The arm of our picker rides on a size 15 profile rail, which moves with it. This stop sits on the rail at any height the user chooses and ends the descent on a shock absorber.

Datum: the centre of the rail's top face.
- The rail is 15 wide. Each flank has a groove 2 deep, from 5 to 10 below the top. The arm's face lies 15 below the top.
- A loose steel shoe, 14 × 36 × 4, lies on the rail and bridges its screw holes. It has dimples 24 apart for the tips of M6 screws.
- The absorber's axis runs parallel to the rail, 47 to the side and 14 below the top; its cap is 18 across.

Braking 7 kg from 1.5 m/s against full air pressure gives 640 N on average, eight times a minute for years, as the arm descends twice for each sprue. It must not slip, and the user resets it with one hex key. 600 a year.

To go on anywhere, the stop has to grip the rail itself. A T-slot hooks two lips into the grooves, and two M6 screws press the shoe against the rail's top. At 8 N m each screw gives 6.7 kN. With friction of 0.1 on shoe and lips, 13.3 kN holds 2 × 0.1 × 13.3 = 2.7 kN, four times the braking force.

Those screws settle the material. Each lip is 4 thick and overlaps the rail by 1.7 over a length of 36, so 6.7 kN presses with about 110 MPa, and the threads are reset again and again. C45 takes both.

An ear 10 thick reaches over the absorber. At the body it is 28 wide: 640 N × 32 mm / 467 mm³ = 44 MPa. The body is 36 high, as long as the shoe, so that it resists the ear's tilting moment.

It is milled from both ends, and the T-slot is cut last.

The model, in FreeCAD:

```python
"""Stroke stop. z runs up the rail, from the stop's mid-height; the rail's top face lies at x = -21 and looks toward -x."""

import math

import FreeCAD as App
import Part
from FreeCAD import Vector

DAMPER_AT = (-7, -47)
ARM_FRONT = -6
RAIL_W = 15
RAIL_TOP, RAIL_WAIST = ARM_FRONT - RAIL_W, (-16, -11)
STOP_H = 36
STRIKER_T = 10
STOP_SCREW = 12
SHOE_T = 4
X = Vector(1, 0, 0)


def block(x, y, z):
    """A box between three pairs of coordinates."""
    size = [abs(b - a) for a, b in (x, y, z)]
    return Part.makeBox(*size, Vector(min(x), min(y), min(z)))


def outline(height, *corners):
    """A plate through corners (x, y, radius), centred on z = 0."""
    points = [Vector(u, v, -height / 2) for u, v, _ in corners]
    arcs = []
    for i, (_, _, radius) in enumerate(corners):
        p = points[i]
        before = (points[i - 1] - p).normalize()
        after = (points[(i + 1) % len(points)] - p).normalize()
        half_angle = before.getAngle(after) / 2
        reach = radius / math.tan(half_angle)
        middle = (before + after).normalize() * (radius / math.sin(half_angle) - radius)
        arcs.append((p + before * reach, p + middle, p + after * reach))
    edges = []
    for i, arc in enumerate(arcs):
        edges.append(Part.Arc(*arc).toShape())
        edges.append(Part.LineSegment(arc[2], arcs[(i + 1) % len(arcs)][0]).toShape())
    return Part.Face(Part.Wire(edges)).extrude(Vector(0, 0, height))


RAIL_CLAMP = (RAIL_TOP - 15, RAIL_WAIST[1] - 1, 15)  # front, back, half width
RAIL_GROOVE = (RAIL_TOP - 0.3, RAIL_WAIST[0] + 0.05, RAIL_W / 2 + 0.2, RAIL_W / 2 - 1.7)  # floor, lips, half widths at both
SHOE_GROOVE = (RAIL_GROOVE[0] - SHOE_T, *RAIL_GROOVE[1:])


def rail_clamp_slot(groove, height):
    """A T-slot whose lips hook into the waist of the size 15 rail."""
    floor, lips, wide, narrow = groove
    slot = block((floor, lips), (-wide, wide), (-height, height))
    return slot.fuse(block((floor, 0), (-narrow, narrow), (-height, height)))


front, back, half = RAIL_CLAMP
x, y = DAMPER_AT
stop = outline(STOP_H, (front, -half, 2), (back, -half, 2), (back, half, 2), (front, half, 2))
striker = outline(STRIKER_T, (front - 4, -24, 20), (x - 6, y - 11, 14), (x + 11, y - 11, 10), (x + 11, y + 10, 8), (back, -22, 6), (back, half, 2), (front - 4, half, 4))
stop = stop.fuse(striker).removeSplitter()
stop = stop.cut(rail_clamp_slot(SHOE_GROOVE, STOP_H))
for z in (-STOP_SCREW, STOP_SCREW):
    stop = stop.cut(Part.makeCylinder(6 / 2, 15, Vector(front, 0, z), X))

result = stop.removeSplitter()
Part.show(result)
```
